This is the visible front and sides of a robot hand's palm, seen close up and touched by visitors indoors. A metal frame behind it carries the fingers. One a year. Datum: base axis at table height, x toward the thumb, y toward the back, z up.

- Frame: a 4 mm plate with its front at y = 8 and its thumb-side edge at x = 45.5. Tapping screws, 2.9 x 16 mm, come from behind at (x, z) = (-37, 47), (-41.6, 62), (42, 70) and (42, 88).
- Knuckles at (39.5, 132), (3, 147), (-33.5, 131) and (-70, 107). Each finger, 23 mm wide and 22 mm thick, folds forward 90° there. Servo tails hang 22.5 mm below the knuckles and reach forward to y = -17.5.
- Wrist parts rise into the palm from below z = 39. One of them, the thumb's servo, stands at x = 17 to 40 and reaches z = 54; its lead loops up beside the thumb-side wall.
- A controller board stands in the palm, in front of the frame: x = -34 to 36, z = 54 to 100, with its front at y = 0.4.
- A 3 mm back cover closes the hand behind y = 18.
- A 30 mm loudspeaker at (-3, 62) and a lamp for an 8 mm hole at (11, 110), both facing forward.
- Load: handling only.

The frame takes the finger loads, so the palm can be a shell. I rout it from one piece of cherry, 42 mm deep, working from both sides, and paint it.

The front wall is 4 mm thick and the thumb-side wall 5 mm. The hollow is open at the wrist, at the top and, above z = 70, on the little finger's side, so the servo tails swing inside it with 2.5 mm to the front wall. Its floor edge has a 3 mm radius, and the outer front edges along the two sides have 10 mm.

The top edge steps up and down with the knuckles. It stays more than 11 mm below each axis across the width of the finger's wood, so a folded finger clears it.

Ledges on both sides, 8.5 mm wide inside the walls, meet the frame and take the screws in 2.1 mm pilot holes, 14 mm deep. The speaker sits in a recess 30.4 mm across and 1.5 mm deep, over a 26 mm opening.

CAD program (build123d, mm):

```python
"""Palm."""

import math
from build123d import *

PALM_PILOT = 2.1
PALM_PILOT_DEPTH = 14
PALM_FRONT, PALM_BACK, PALM_WALL, SIDE_WALL, LEDGE_W = -24, 18, 4, 5, 13.5
PALM_BOTTOM, PALM_TOP, PALM_RIGHT, PALM_R = 39, 135, 51, 10
FLOOR_R, POCKET_R = 3, 5.5
STEP_R = 2.2  # the cutter rounds the corners of the steps
PALM_LEFT, PALM_FLARE, LEFT_WALL_TOP = -44, 17, 70
PALM_STEPS = [(PALM_RIGHT, 106), (43, 111), (22, 122), (22, PALM_TOP), (-1, 133), (-1, 126), (-29, 116), (-29, 103), (-40, 98)]
PALM_LEFT_TOP = 92
RIGHT_LEDGE, RUN_OUT = (62, 96), 12
SPEAKER_AT, SPEAKER_D, SPEAKER_PLAY, SPEAKER_HOLE, SPEAKER_SEAT = (-3, 62), 30, 0.4, 26, 1.5
LAMP_AT = (11, 110)
LAMP_HOLE = 8
FRAME_Y = 8


def left_edge(z, inset=0.0):
    """The palm's flared side, or a line so far inside it, at height z."""
    flare = math.radians(PALM_FLARE)
    return PALM_LEFT - (z - PALM_BOTTOM) * math.tan(flare) + inset / math.cos(flare), z


PALM_SCREWS = [left_edge(47, 9), left_edge(62, 9), (42, 70), (42, 88)]


def at_y(y):
    """A sketch plane with (x, z), facing -y."""
    return Plane.XZ.offset(-y)


def outline(plane, corners, radius=0.0):
    """A polygon with rounded corners; a corner's third number is its own radius."""
    with BuildSketch(plane) as sketch:
        Polygon(*[c[:2] for c in corners], align=None)
        for c in corners:
            if r := c[2] if len(c) > 2 else radius:
                fillet(sketch.vertices().sort_by_distance((*c[:2], 0))[0], r)
    face = sketch.sketch.face()
    return face if face.normal_at().dot(plane.z_dir) > 0 else -face


def discs(plane, d, *points):
    with BuildSketch(plane) as sketch:
        with Locations(*points):
            Circle(d / 2)
    return sketch.sketch


def palm_corners():
    return [left_edge(PALM_BOTTOM), (PALM_RIGHT, PALM_BOTTOM), PALM_STEPS[0], *[(*p, STEP_R) for p in PALM_STEPS[1:]], left_edge(PALM_LEFT_TOP)]


def pocket_corners():
    """The room in front of the frame; it runs out at the wrist and at the knuckles."""
    wall, ledge, (low, high) = PALM_RIGHT - SIDE_WALL, PALM_RIGHT - LEDGE_W, RIGHT_LEDGE
    below, above, beside = PALM_BOTTOM - RUN_OUT, PALM_TOP + RUN_OUT, left_edge(PALM_LEFT_TOP)[0] - RUN_OUT
    slope = wall - ledge
    return [left_edge(below, LEDGE_W), (wall, below), (wall, low - slope / 2), (ledge, low + slope / 2), (ledge, high - slope / 2), (wall, high + slope / 2),
            (wall, above), (beside, above), (beside, LEFT_WALL_TOP), left_edge(LEFT_WALL_TOP, LEDGE_W)]


depth, floor, wall = PALM_BACK - PALM_FRONT, PALM_FRONT + PALM_WALL, PALM_RIGHT - SIDE_WALL
below, above = PALM_BOTTOM - RUN_OUT, PALM_TOP + RUN_OUT
with BuildPart() as room:
    extrude(outline(at_y(PALM_BACK), pocket_corners(), POCKET_R), PALM_BACK - floor)
    fillet(room.faces().sort_by(Axis.Y)[0].edges(), FLOOR_R)
with BuildPart() as part:
    extrude(outline(at_y(PALM_BACK), [left_edge(below), (PALM_RIGHT, below), (PALM_RIGHT, above), left_edge(above)]), depth)
    fillet([e for e in part.faces().sort_by(Axis.Y)[0].edges() if abs(e.tangent_at(0).Z) > 0.5], PALM_R)
    extrude(outline(at_y(PALM_BACK), palm_corners()), depth, mode=Mode.INTERSECT)
    add(room.part, mode=Mode.SUBTRACT)
    extrude(outline(at_y(PALM_BACK), [left_edge(below, SIDE_WALL), (wall, below), (wall, above), left_edge(above, SIDE_WALL)]), PALM_BACK - FRAME_Y,
            mode=Mode.SUBTRACT)
    extrude(discs(at_y(FRAME_Y), PALM_PILOT, *PALM_SCREWS), PALM_PILOT_DEPTH, mode=Mode.SUBTRACT)
    extrude(discs(at_y(floor), SPEAKER_HOLE, SPEAKER_AT), PALM_WALL, mode=Mode.SUBTRACT)
    extrude(discs(at_y(PALM_FRONT + SPEAKER_SEAT), SPEAKER_D + SPEAKER_PLAY, SPEAKER_AT), SPEAKER_SEAT, mode=Mode.SUBTRACT)
    extrude(discs(at_y(floor), LAMP_HOLE, LAMP_AT), PALM_WALL, mode=Mode.SUBTRACT)

result = part.part
```
